- Links a left-hand accordion button to the lever that opens its valve. Six per instrument, 18,000 a year.
- Datum: the button's axis, at the level of the lever's eye.
- The button's underside is 59 mm above the datum. It has a central bore of 1.95 mm, 7 mm deep.
- In between, the link slides through a 2.4 mm hole in a wooden wall.
- The lever is 2 mm thick, with its mid-plane 3.5 mm to one side of the axis. Its eye is 2.2 mm wide along the button's travel and 3.1 mm long across it.
- The button moves 4 mm in a straight line while the lever rocks about 15°.
- The spring returns 1.8 to 2.6 N through the link. The button has its own stop, so harder presses do not reach it.
- It must not work out of the eye, and must not rust from damp hands.

A single bent wire can be rod, pivot and retainer at once. I use 2 mm stainless 304, cut and hooked on a wire bender. It presses into the button's 1.95 mm bore and slides freely in the wall.

The straight part is 66 mm long: 59 mm to the button and 7 mm inside it. Its end has a 0.3 mm chamfer to start the press.

At the lever the wire turns sideways for 7 mm, through the eye, then turns back toward the button for 5 mm. That return leg is bent once the wire is through the eye, and stops the lever slipping off. The bends have a 2 mm centreline radius, which leaves 3 mm of straight bar for the 2 mm lever, 0.5 mm spare on each side.

The side offset bends the wire a little: 2.6 N x 3.5 mm on 0.785 mm³ is 12 MPa.

The part in CadQuery (millimetres):

```python
"""Bass stem. Wire from the button to the lever; the origin is at the corner of its hook, whose end is bent back behind the lever. The brief's "above", toward the button, is -Y here; the lever is toward +Z."""

import cadquery as cq

SOCKET = 7
BASS_TOP = (-97, -93.5)
BASS_BUTTON_HIGH = 11
WIRE = 2
WIRE_R = 2
HOOK = 7
HOOK_BACK = 5
BASS_PIVOT_Y = (-27, 48)


def stem_long(row):
    return BASS_PIVOT_Y[row] - BASS_TOP[row] - BASS_BUTTON_HIGH + SOCKET


row = 0

path = (
    cq.Workplane("YZ")
    .moveTo(-stem_long(row), 0)
    .lineTo(-WIRE_R, 0)
    .tangentArcPoint((0, WIRE_R), relative=False)
    .lineTo(0, HOOK - WIRE_R)
    .tangentArcPoint((-WIRE_R, HOOK), relative=False)
    .lineTo(-HOOK_BACK, HOOK)
)

stem = (
    cq.Workplane("XZ", origin=(0, -stem_long(row), 0))
    .circle(WIRE / 2)
    .sweep(path)
    .faces("<Y")
    .edges()
    .chamfer(0.3)
)

result = stem
```
